A robot's navigation lidar hangs head down through a deck plate and is lifted out from above for service. The bracket carries it. Datum: the lidar's axis, at the deck's top face.

- Lidar: 180 g, top face 56 x 56 mm and level with the deck's, four M3 threads at 44 x 34 mm. Two plugs, 15 mm across and 45 mm tall, stand up from it 9 mm to each side of the axis.
- Deck: 4 mm thick, with a 60 x 60 mm opening, M4 threads 39 mm to each side, a 4.03 mm hole at (39, -14) and a slot 4.05 mm wide at (-39, 14), pointing at the hole. Both suit 4 mm dowels.
- After refitting, the heading must repeat within 0.1 degrees, without calibration.
- Room: 104 mm wide, 33 mm forward of the axis.
- 200 a year.

Heading is what counts here: a small twist of the lidar shifts everything it maps. Two 4 mm dowels pressed into the bracket, 78 mm apart, drop into the deck's hole and slot. Their play lets the bracket turn by 0.04 / 78, or 0.03 degrees each way, inside the limit.

Both dowels sit on the same side of the axis, at (39, -14) and (-39, -14). With the second at (-39, 14), dowels and screws would lie alike about the axis, and the bracket would also drop in turned half round, with the heading 180 degrees out. Turned round, this one stands on its dowels and can't seat. It needs the deck's slot moved from (-39, 14) to (-39, -14), still pointing at the hole. That is asked of the deck's designer, and without it the bracket doesn't fit the deck.

The plate is 8 mm thick to hold those dowels: 6.5 mm of a 10 mm dowel stays in it, and 3.5 mm enters the deck. At 96 x 64 mm it spans the opening and fits the room.

A 38 x 20 mm slot in the middle passes both plugs with 2.5 mm round them, so the leads come off before the lidar is lifted. Its four screws are countersunk, and two M4 screws hold the bracket down. It is laser-cut 6061, drilled and reamed in a jig, and left bare.

The model, in OpenSCAD:

```openscad
// Lidar bracket.

$fn = 96;
eps = 0.01;

CLEAR = [[3, 3.4], [4, 4.5], [5, 5.5], [6, 6.6], [8, 9]];
SUNK_HEAD = 2.24;  // ISO 10642, times d
LIDAR_SCREWS = [44, 34];
LIDAR_PLUG_WINDOW = [38, 20];
LIDAR_BRACKET = [96, 64, 8];
LIDAR_BRACKET_SCREW_X = 39;
DOWEL_TIGHT = 3.98;
LIDAR_DOWELS = [[39, -14], [-39, -14]];  // on one side of the axis, so that the bracket can't seat turned half round

// The four corners of a hole pattern a by b.
function grid(a, b) = [for (y = [-1, 1], x = [-1, 1]) [x * a / 2, y * b / 2]];

LIDAR_BRACKET_HOLES = [[-LIDAR_BRACKET_SCREW_X, 0], [LIDAR_BRACKET_SCREW_X, 0]];

// Holes right through, at places in plan.
module through(places, d) {
    for (p = places)
        translate([p[0], p[1], -eps])
            cylinder(d = d, h = LIDAR_BRACKET[2] + 2 * eps);
}

// Clearance holes for ISO 10642 heads.
module countersunk(places, d) {
    clear = lookup(d, CLEAR);
    sink = (SUNK_HEAD * d - clear) / 2;
    through(places, clear);
    for (p = places)
        translate([p[0], p[1], LIDAR_BRACKET[2] - sink])
            cylinder(r1 = clear / 2, r2 = SUNK_HEAD * d / 2 + eps, h = sink + eps);
}

module slot_overall(length, width) {
    hull()
        for (x = [-1, 1])
            translate([x * (length - width) / 2, 0])
                circle(d = width);
}

module lidar_bracket_outline() {
    difference() {
        offset(r = 5)
            square([LIDAR_BRACKET[0] - 10, LIDAR_BRACKET[1] - 10], center = true);
        slot_overall(LIDAR_PLUG_WINDOW[0], LIDAR_PLUG_WINDOW[1]);
    }
}

difference() {
    linear_extrude(LIDAR_BRACKET[2])
        lidar_bracket_outline();
    countersunk(grid(LIDAR_SCREWS[0], LIDAR_SCREWS[1]), 3);
    through(LIDAR_BRACKET_HOLES, lookup(4, CLEAR));
    through(LIDAR_DOWELS, DOWEL_TIGHT);
}
```
